Needed: the foot fitting that joins a drone's leg to its ground skid, 300 a year.

The datum is the point where the two tubes' axes cross at right angles.
- The skid is a 16 mm tube of 7075 aluminium with a 1 mm wall, which passes straight through. Rubber caps on its ends carry it, 354 mm apart. It has a 3.3 mm cross hole 24 mm from the datum, square to both axes.
- The leg is a 25 mm tube with a 1 mm wall. Its end stands 11 mm from the datum, and its 4.3 mm cross hole, parallel to the skid, is at 34 mm.
- The leg leans 19° from upright about the skid's axis.
- Level ground lies 12 mm below the datum, and the fitting must not touch it while the aircraft stands. With a 3 kg payload, the standing aircraft puts 78 N on each skid.
- A hard landing puts 1,150 N upward through the joint.
- It meets mud, wet grass and sunlight, from −10 to 40 °C.

Two crossing sleeves with a blended root are awkward to mill and too few to mould, so I print them in PA12. It is tough and takes wet ground.

Both sleeves have bores 0.4 mm over the tubes, for the print's tolerance. The leg's sleeve has 2.8 mm walls. The skid's sleeve is 64 mm long and 20 mm across, with 1.8 mm walls. Its underside is 10 mm below the datum, which leaves 2 mm to the ground. The standing aircraft takes up most of that. Under 78 N the skid sags 78 × 354³ / (48 × 71,700 × 1,331) = 0.76 mm between its caps, and the sleeve settles 0.2 mm in its play. Each cap has 4 mm of rubber under the skid. Even if its 39 N bore on only 20 × 4 mm, at a modulus of 3 MPa, it would give 39 × 4 / (20 × 4 × 3) = 0.65 mm. That makes 1.61 mm, so 0.39 mm stays clear. With 2.8 mm walls here too, the gap would be 1 mm. Sag and play would leave 0.04 mm of it, the rubber gives more, and the fitting would touch. In a hard landing the skid bends further and the fitting then bears directly. Its thinner wall can give only by the play before it rests on the skid.

The leg stands on a floor inside its sleeve. Its end presses there with 1,150 × cos 19° / 75 = 14 MPa. A cone below the floor carries the load into the skid's sleeve. The sleeve reaches up to 48 mm, past the cross bolt.

Round bosses give both bolts flat seats, 33 mm apart on the leg and 25 mm on the skid. A drop test has to confirm the root.

CAD program (CadQuery, mm):

```python
"""Tee."""

import cadquery as cq

M3_CLEAR = 3.4
M4_CLEAR = 4.5
LEG_D = 25
SKID_D = 16
LEG_SLEEVE = 33
TEE_FLOOR, TEE_HIGH, TEE_LONG, TEE_WALL, TEE_BOLT, TEE_SKID_BOLT, PRINT_PLAY = 11, 48, 64, 3, 34, 24, 0.4
TEE_SKID_WALL = 2  # thinner, to stay off the ground when the skid sags
LEG_GRIP, SKID_GRIP = LEG_SLEEVE, 25  # across the seats of the cross bolts

leg, skid = LEG_D / 2 + TEE_WALL, SKID_D / 2 + TEE_SKID_WALL
along = cq.Workplane("XZ")
across = cq.Workplane("YZ")

tee = (
    cq.Workplane("XY", origin=(0, 0, -2))
    .circle(skid - 2)
    .workplane(offset=TEE_FLOOR)
    .circle(leg)
    .loft()
    .union(cq.Workplane("XY", origin=(0, 0, TEE_FLOOR - 2)).circle(leg).extrude(TEE_HIGH - TEE_FLOOR + 2))
    .union(along.circle(skid).extrude(TEE_LONG / 2, both=True))
    # seats for the bolts
    .union(along.moveTo(0, TEE_BOLT).circle(5).extrude(LEG_GRIP / 2, both=True))
    .union(across.moveTo(-TEE_SKID_BOLT, 0).circle(4).extrude(SKID_GRIP / 2, both=True))
    .cut(across.moveTo(-TEE_SKID_BOLT, 0).circle(M3_CLEAR / 2).extrude(2 * skid, both=True))
    .cut(along.moveTo(0, TEE_BOLT).circle(M4_CLEAR / 2).extrude(2 * leg, both=True))
    .cut(cq.Workplane("XY", origin=(0, 0, TEE_FLOOR)).circle((LEG_D + PRINT_PLAY) / 2).extrude(TEE_HIGH))
    .cut(along.circle((SKID_D + PRINT_PLAY) / 2).extrude(TEE_LONG / 2, both=True))
)

result = tee
```
